On a prosthetic thumb, the joint between the metal motor link and the plastic fork is bare on the gripping side. It needs a soft cover there. The fork doesn't move on the link. Dimensions are from the thumb's knuckle axis, y to the palm and z along the link.

- Up to z 41.2 the link is a 14.2 mm round about y -14. A keel on it has a flat top 5.2 mm wide at y -6.5, and flanks that fall to 10.4 mm wide at y -9.3. From z 36.4 on, a slot 5.6 mm wide for the motor's lead takes the flat top away and runs on through the head.
- From z 41.2 to 51.8 the link's head stays below y -9, between two fork cheeks about 13 mm apart. A 2 mm pin crosses from cheek to cheek at z 49.9 and reaches y -8.6.
- The fork closes across at z 52.2, with its face at about y -6. Only a slot 3.6 mm wide in its middle runs on to z 54.2.
- A gripped object presses here with up to 29 N.
- Grease and sweat occur under the glove.
- Quantity: 500 a year.

The cover has to bridge a keel, a gap and a plastic edge, all at different heights. A rubber block shaped to them does this in one piece, so I mould it in NBR, which stands grease.

The underside copies the keel's top and flanks, and the pad sits astride the keel, where it is glued. That locates it sideways without any other feature. But the lead's slot leaves the glue only a strip of each flank, about 20 mm² in all, at one end of a pad 19 mm long. That is too little when an object drags on the far end, so I glue the lip to the fork's face too, which adds over 20 mm² at that end. The lip lies 0.1 to 0.2 mm off the face, so the glue is a cyanoacrylate gel, which fills this and doesn't run. The glue has to stay out of the slot. Before the fork can be taken off the link, the lip has to be cut loose. Beyond the keel the pad fills the gap between the cheeks down to y -8.2, and is about 4 mm thick there. It is 12.6 mm wide at most, so it drops between the cheeks. At z 52 the underside steps up to y -5.9, and a lip about 1.8 mm thick lies over the fork's edge.

The outer face is gently rounded and rises from about y -5.2 to -4. At 29 N over roughly 12 × 15 mm the pressure is only 0.16 MPa. The lower edge is cut on a slant and runs out in a point on each side of the link.

The model, in build123d:

```python
"""Thumb pad. The rubber flap on the palm side of the thumb's fork; it is glued astride the keel and to the fork's face."""

import math
from build123d import *

THUMB_LONG = 46
MODULE = 0.5
SECTOR_TEETH = 44
WORM_PITCH_D = 6
OFFSET = (MODULE * SECTOR_TEETH + WORM_PITCH_D) / 2  # motor axis behind the knuckle
THUMB_TUBE_R = 7.1
KEEL_HALF = 2.6
KEEL_Y = -6.5
HEAD_STEP = -4.8
PAD_SLANT = ((-9, 35.4), (-5, 37.8))  # its lower edge runs out in a point on each side
PAD_ROWS = [(35.4, 5, -13, -5.5, 3), (41.5, 6.1, -13, -4.7, 3.4), (48, 6.3, -13, -4, 3.6), (54.9, 6, -13, -4.1, 3.4)]  # about the thumb's knuckle
X = Vector(1, 0, 0)
Z = Vector(0, 0, 1)
CUT = Mode.SUBTRACT


def polar(r, angle):
    return r * math.cos(math.radians(angle)), r * math.sin(math.radians(angle))


def outline(points):
    """A sketch through (u, v) or (u, v, corner radius)."""
    with BuildSketch() as sketch:
        turn = sum(a[0] * b[1] - a[1] * b[0] for a, b in zip(points, [*points[1:], points[0]]))
        Polygon(*[p[:2] for p in (points if turn > 0 else points[::-1])], align=None)
        for u, v, r in (p for p in points if len(p) > 2 and p[2]):
            fillet(sketch.vertices().sort_by_distance((u, v, 0))[0], r)
    return sketch.sketch


def disc(u, v, r):
    return Face(Wire.make_circle(r)).moved(Pos(u, v))


def across(sketch, x0, x1, mode=Mode.ADD):
    """Extrudes a sketch in (y, z) from x0 to x1."""
    return extrude(Plane.YZ.offset(x0) * sketch, x1 - x0, dir=X, mode=mode)


def upright(sketch, z0, z1, mode=Mode.ADD):
    """Extrudes a sketch in (x, y) from z0 to z1."""
    return extrude(Plane.XY.offset(z0) * sketch, z1 - z0, dir=Z, mode=mode)


def sleeve(rows):
    """A smooth solid through rows of z, half width, back, palm and fullness (2 is an ellipse)."""
    sections = []
    for z, half, y0, y1, n in rows:
        rays = [polar(1, 15 * k) for k in range(24)]
        reach = [(abs(c) ** n + abs(s) ** n) ** (-1 / n) for c, s in rays]
        points = [Vector(half * c * r, (y0 + y1) / 2 + (y1 - y0) / 2 * s * r, z) for (c, s), r in zip(rays, reach)]
        sections.append(Wire([Edge.make_spline(points, periodic=True, parameters=list(range(25)))]))
    return Solid.make_loft(sections)


def tube_section(r):
    """A round with a keel on its palm side."""
    x, y = polar(r - 0.1, 42)
    return disc(0, -OFFSET, r) + outline([(-x, y - OFFSET), (x, y - OFFSET), (KEEL_HALF, KEEL_Y), (-KEEL_HALF, KEEL_Y)])


def pad_underside():
    top = PAD_ROWS[-1][0]
    with BuildPart() as under:
        across(outline([(-8.2, 20), (-8.2, top - 9), (-7.8, top - 3.1), (-5.9, top - 2.9), (-5.9, 70), (-30, 70), (-30, 20)]), -25, 25)
        upright(tube_section(THUMB_TUBE_R), 20, THUMB_LONG + HEAD_STEP + 0.1)
    return under.part


def pad_body():
    with BuildPart() as body:
        add(sleeve(PAD_ROWS))
        across(outline([(PAD_SLANT[0][0], 30), *PAD_SLANT, (0, PAD_SLANT[1][1]), (0, 30)]), -9, 9, CUT)
    return body.part


with BuildPart() as pad:
    add(pad_body())
    add(pad_underside(), mode=CUT)

result = pad.part
```
